Each rear wheel of a small tow tractor runs on a fixed axle between two walls. The outer wall is the chassis side. Design the inner one.

From the axle's centre:
- Cross walls to weld to: 260 mm behind and 220 mm ahead. Their lower edges are 102 mm below.
- The wheel's spacers end 82 mm from the wheel's middle, and this part's face bears on them.
- The axle is 35 mm in diameter up to 94 mm from the wheel's middle, then 30 mm to its end at 112 mm, with an M30 x 1.5 thread from 96.5 mm on. A lock nut 10.9 mm high clamps the stack.
- Wheel load about 3.1 kN, shared with the outer wall, plus side forces in bends.
- Splashes from the floor.
- 80 a year.

The axle fixes the thickness within a narrow band. The nut must press on the wall before its thread runs out at 96.5 mm, so the wall must be at least 14.5 mm thick. The nut also needs its full 10.9 mm of thread before the axle ends at 112 mm, so it can't exceed 19 mm. I take 15 mm: the nut seats at 97 mm and 4 mm of thread stands out.

Strength is no issue at that thickness. Half the wheel load, 1.6 kN in a 480 mm span, 190 mm deep, gives about 2 MPa. Side forces count for more, as they bend the plate across its 15 mm: even 3.1 kN, as much as the wheel load, on this wall alone makes 369 N m, or about 64 MPa beside the axle hole. As that force acts at the floor, it also tilts the axle, which adds some 4 MPa. S235 is enough and welds easily to the cross walls.

The plate is a plain rectangle, 480 x 190 mm, that fills the gap between the walls. Its lower edge lies 82 mm below the axle, 20 mm above that of the walls. The 35.4 mm axle hole is cut by the same laser, as the clamped stack, not the hole's fit, holds the axle still. Edges are broken by hand, then it is welded and powder-coated. The seats of spacer and nut, 44 mm across on both faces, are masked, as paint there would creep and slacken the stack.

CAD program (CadQuery, mm):

```python
"""Wheel cheek.

The origin is on the floor under the tractor's rear face, in the middle of the plate's thickness; y runs ahead and z up.
The axle's centre is at y = 280, z = 182.5.
"""

import cadquery as cq

EDGE_BREAK = 0.3  # holes over 30 are chamfered too, and so is the axle's
WHEEL_D = 365
AXLE_Z = WHEEL_D / 2
BEARING_BORE = 35
CHEEK_T = 15
SILL_Z = 80
REAR_T = 20
BULKHEADS = (500, 860, 1430)
REAR_AXLE_Y = 280

cheek = (
    cq.Workplane("YZ")
    .moveTo(REAR_T, SILL_Z + 20)
    .rect(BULKHEADS[0] - REAR_T, 290 - (SILL_Z + 20), centered=False)
    .moveTo(REAR_AXLE_Y, AXLE_Z)
    .circle((BEARING_BORE + 0.4) / 2)
    .extrude(CHEEK_T / 2, both=True)
    .faces("<X or >X")
    .edges()
    .chamfer(EDGE_BREAK)
)

result = cheek
```
